- One of two equal gripper fingers; it carries a rubber pad and closes toward -x.
- Datum: z = 0 on top of its slide, x = 0 at the gripping plane, y = 0 on the gripper's middle. z runs toward the tip, which points down at work.
- The slide has M3 threads at x = -9.5 and -2.5, y = 13.
- A 3 mm cover lies on the slide. Its slot, y = 9.6 to 16.4 and x = -13.5 to 26, must stop the finger after 25 mm of opening.
- The pad is 18 wide, 20 high and 3 thick, with an upright V, 10 wide and 1.2 deep. The finger ends at z = 54.
- Round parts longer than the pad must touch only rubber.
- 175 N at z = 52, pushing toward +x.
- Oily parts up to 4 kg; 40 fingers a year.

The push acts 52 mm from the foot's seat on the slide, where two screws only 7 mm apart hold it. The moment is 175 x 52 = 9100 N mm; about the foot's front edge the outer screw takes 9100 x 10.5 / 122.5 = 780 N. The 11 x 7 mm bridge from foot to blade is twisted with 175 x 43.5 = 7600 N mm, about 60 MPa in shear. 7075, milled from solid, has ample reserve.

The foot is 6 wide to pass the slot. Its front edge at x = 1 meets the slot's end after 25 mm. The blade starts at z = 5 and so clears the cover by 2 mm.

The blade is 18 wide and tapers from 11 mm to a slim tip that fits between parts. The pad sits in a pocket 2.2 mm deep, and a 2 mm lip below it takes the part's weight off the glue. Metal beside the pad lies 0.8 mm behind the gripping plane, and a channel 12 wide, its floor 2.2 mm behind that plane, carries the V on, clear of round parts that reach up to 12 mm above the pad.

The part in CadQuery (millimetres):

```python
"""Finger. z = 0 is the top of its slide."""

import cadquery as cq

COVER_Z = 96
TIP_Z = 150
FINGER_SCREWS, FINGER_FOOT = ((-9.5, 13), (-2.5, 13)), (-13, 1)
FINGER_W, FINGER_T, FOOT_W, FOOT_H, FINGER_LIFT = 18, 11, 6, 12, 5
PAD_L, PAD_T, PAD_PROUD, PAD_LIP, PAD_VEE = 20, 3, 0.8, 2, (10, 1.2)
RELIEF_W, RELIEF_DEEP, RELIEF_Z = 12, PAD_VEE[1] + 1, 20
PAD_Z = TIP_Z - COVER_Z - PAD_LIP - PAD_L
CLEARANCE = {2.5: 2.9, 3: 3.4, 4: 4.5, 5: 5.5, 6: 6.6, 8: 9}


def blade_outline():
    """Corners (x, z) of a finger's blade; its pad grips at x = 0."""
    tip = TIP_Z - COVER_Z
    return [(0, FINGER_LIFT), (FINGER_T, FINGER_LIFT), (FINGER_T, tip - 26), (5, tip), (PAD_PROUD, tip), (PAD_PROUD, PAD_Z - 2), (0, PAD_Z - 12)]


def foot_outline():
    back, front = FINGER_FOOT
    return [(back, 0), (front, 0), (front, FINGER_LIFT), (FINGER_T, FINGER_LIFT), (FINGER_T, FOOT_H), (back, FOOT_H)]


y = FINGER_SCREWS[0][1]

blade = (
    cq.Workplane("XZ")
    .polyline(blade_outline()).close()
    .extrude(FINGER_W / 2, both=True)
    .faces(">Z").edges(">X").fillet(1.5)
    .faces(">Z").edges("<X").fillet(0.5)
)
bridge = (
    cq.Workplane("XY", origin=(0, 0, FINGER_LIFT))
    .box(FINGER_T, y, FOOT_H - FINGER_LIFT, centered=False)
)
foot = (
    cq.Workplane("XZ", origin=(0, y, 0))
    .polyline(foot_outline()).close()
    .extrude(FOOT_W / 2, both=True)
    .edges(cq.selectors.NearestToPointSelector((FINGER_FOOT[1], y, FINGER_LIFT)))
    .fillet(1.8)
)

screws = cq.Workplane("XY").pushPoints(FINGER_SCREWS).circle(CLEARANCE[3] / 2).extrude(FOOT_H)
pad = (
    cq.Workplane("XY", origin=(0, 0, PAD_Z))
    .box(2 * PAD_T, FINGER_W, PAD_L, centered=(True, True, False))
)
relief = (
    cq.Workplane("YZ", origin=(0, 0, TIP_Z - COVER_Z))
    .slot2D(2 * (TIP_Z - COVER_Z - RELIEF_Z) + RELIEF_W, RELIEF_W, 90)
    .extrude(RELIEF_DEEP)
)

result = blade.union(bridge).union(foot).cut(screws).cut(pad).cut(relief)
```
